Twenty a year, two to an aircraft: the sprung plate that holds a removable wing on its locating pin, and whose lower end is the release button.

Measure heights from the pin's axis. The pin is 6 mm in diameter, with a groove 2.4 wide and 4 mm in diameter. The plate slides up and down across it in a slot 13.6 wide and 2.1 thick, which ends at +5.7; a 5.6 mm bore for the spring goes on to +11.7. Below, a cover's upper face at -15.6 closes the slot, except for an opening 7.6 x 2.1. The wing's skin lies at about -18.

A spring of 4 mm inner and 5 mm outer diameter pushes the plate down with 3.6 N; its lower end sits at +3.7. A gloved finger must free the pin with 2 mm of upward travel.

The wing may pull outward with 40 N. Expect rain, grit and years without oil.

The plate must lock by its own spring and let go completely at 2 mm. I cut it by laser from 1.5 mm stainless 304 and tumble it, so it slides without oil and doesn't rust. In the 2.4 mm groove that leaves 0.9 mm for scatter.

At rest the hole's upper edge lies on the groove's floor at +2, 1 mm below the pin's surface. That overlap is about 5 mm², so 40 N presses with 8 MPa. Pushed up 2 mm, the edge stands 1 mm clear.

The hole is 6.6 wide but 8.2 high. A round 6.6 hole would bring its lower edge up to -2.6 when pressed, into the groove from below, and hold the pin again.

The body is 13 mm wide, so its shoulders can't pass the cover. A 7 mm wide button goes through it and ends about 4 mm below the skin, still proud when fully pressed. A 3 mm stub on top keeps the spring centred.

The part in build123d (millimetres):

```python
"""Catch plate. Its hole's upper edge lies in the pin's groove until the button is pressed; the hole is long, so that its lower edge never does.
y is up; the origin, the centre of the hole's upper arc, lies 1.3 below the pin's axis at rest"""

from build123d import *

CATCH_T = 1.5
CATCH_WIDTH = 13
CATCH_HOLE = 6.6
CATCH_SLOT = 1.6
CATCH_TOP, CATCH_SHOULDER, CATCH_END, BUTTON_WIDTH = 5, -14, -21, 7

with BuildPart() as p:
    with BuildSketch():
        with Locations((0, (CATCH_TOP + CATCH_SHOULDER) / 2)):
            RectangleRounded(CATCH_WIDTH, CATCH_TOP - CATCH_SHOULDER, 1)
        with Locations((0, CATCH_END / 2)):
            SlotOverall(-CATCH_END, BUTTON_WIDTH, rotation=90)
        with Locations((0, CATCH_TOP)):
            SlotOverall(9, 3, rotation=90)
        with Locations((0, -CATCH_SLOT / 2)):
            SlotCenterToCenter(CATCH_SLOT, CATCH_HOLE, rotation=90, mode=Mode.SUBTRACT)
    extrude(amount=CATCH_T / 2, both=True)

result = p.part
```
